Top sheet of a ventilated battery cabinet. Origin at the middle, y to the front, in mm.

- Side panels stand at x = ±348.5; their returns at y = ±401.
- M6 screws into the frame: x = ±250, y = ±381.5, and x = ±284, y = ±280.
- M20 eye bolts pass through at x = ±305, y = ±311. The frame below takes their pull. After lifting, M20 blanking screws with flat heads, 28 across, take their place and close the holes.
- A cable plate, 536 x 110, lies on top, centred at y = 309, with M6 screws at x = -255, 0 and 255, 44 either side. Below it hang gland nuts 42 over corners at x = -217 and -33 (y = 317) and x = 207 (y = 301), and a smaller one at x = 100 (y = 301). Arc gas rises between the first two.
- Two ribs, 68 wide, stiffen it from below at y = -130 and 215.
- Vent area: at least 200 cm². No opening may pass a 12.5 ball.
- 1,000 a year.

The ribs give stiffness and the frame takes the lifting load, so the roof can be a flat sheet: 696 x 794 mm of 1.5 mm galvanised steel. It lies between the side panels with 0.5 mm at each side.

Gas leaves through 144 slots of 60 x 7 mm. At 4.1 cm² each they give 590 cm², almost three times the need, and 7 mm stops the ball. They lie in two bands, either side of the rear rib. So many equal slots suit a turret punch.

Two windows under the cable plate clear the gland nuts. They are 64 mm wide, because the staggered nuts span about 58 mm. The left one runs unbroken from x = -245 to -5 mm, so the arc gas has a free way out. The strip between the windows ties the front edge to the rest.

Eye-bolt holes are 22 mm and frame screw holes 8 mm, with play. The cable plate's six screws get self-clinching nuts.

The model, in build123d:

```python
"""Roof."""

from build123d import *

BOTH = (-1, 1)
CLINCH_HOLE = {4: 5.4, 5: 6.4, 6: 8.7}
PANEL_HOLE = 8  # for M6, with play for the frame's tolerance
WIDTH = 700
DEPTH = 830
SKIN = 1.5
DOOR_DEPTH = 21
DOOR_GAP = 4
BODY_X, BODY_Y = WIDTH / 2, (DEPTH - DOOR_DEPTH - DOOR_GAP) / 2
RETURN_PLAY = 1  # between the frame and each return of a side panel
FRAME_X = BODY_X - SKIN
FRAME_Y = BODY_Y - SKIN - RETURN_PLAY
SCREW_INSET = 18.5
SCREW_Y = FRAME_Y - SCREW_INSET
EDGE_SCREW_X = (-250, 0, 250)
SLOT_L, SLOT_W, SLOT_PITCH, SLOT_ROW_PITCH = 60, 7, 14, 80  # vents, IP20
SLOT_FIELD_X, SLOTS_ACROSS = 135, 18
UPRIGHT_STEP = 26
MOUNT_X = FRAME_X - UPRIGHT_STEP
BEARER_T = 2.5
LIFT_T = 30
EYE_X = MOUNT_X - BEARER_T - LIFT_T / 2
EYE_Y = 311
EYE_HOLE = 22
EYE_AT = [(sx * EYE_X, sy * EYE_Y) for sx in BOTH for sy in BOTH]
ROOF_X, ROOF_Y, ROOF_SLOT_ROWS, ROOF_SLOT_Y = 348, 397, 2, (-250, -10)
ROOF_EDGE_SCREW_AT = [(x, sy * SCREW_Y) for x in EDGE_SCREW_X[::2] for sy in BOTH]
ROOF_SCREW_X, ROOF_SCREW_Y = 284, 280
ROOF_SIDE_SCREW_AT = [(sx * ROOF_SCREW_X, sy * ROOF_SCREW_Y) for sx in BOTH for sy in BOTH]
GLAND_Y = 309
GLAND_WINDOW_W = 64
GLAND_WINDOW_R = 12
GLAND_WINDOW_X = [(-245, -5), (75, 245)]  # one for the power cables and the arc gas, one for earth and signals
GLAND_SCREW_AT = [(x, s * 44) for x in (-255, 0, 255) for s in BOTH]


def vents(y, rows):
    """Two fields of vent slots in the sketch that is being built."""
    with Locations(*[(s * SLOT_FIELD_X, y) for s in BOTH]):
        with GridLocations(SLOT_PITCH, SLOT_ROW_PITCH, SLOTS_ACROSS, rows):
            SlotOverall(SLOT_L, SLOT_W, rotation=90, mode=Mode.SUBTRACT)


with BuildPart() as roof:
    with BuildSketch():
        RectangleRounded(2 * ROOF_X, 2 * ROOF_Y, 2)
        for y in ROOF_SLOT_Y:
            vents(y, ROOF_SLOT_ROWS)
        for first, last in GLAND_WINDOW_X:
            with Locations(((first + last) / 2, GLAND_Y)):
                RectangleRounded(last - first, GLAND_WINDOW_W, GLAND_WINDOW_R, mode=Mode.SUBTRACT)
        with Locations(*ROOF_EDGE_SCREW_AT, *ROOF_SIDE_SCREW_AT):
            Circle(PANEL_HOLE / 2, mode=Mode.SUBTRACT)
        with Locations(*EYE_AT):
            Circle(EYE_HOLE / 2, mode=Mode.SUBTRACT)
        with Locations(*[(x, GLAND_Y + y) for x, y in GLAND_SCREW_AT]):
            Circle(CLINCH_HOLE[6] / 2, mode=Mode.SUBTRACT)
    extrude(amount=SKIN)

result = roof.part
```
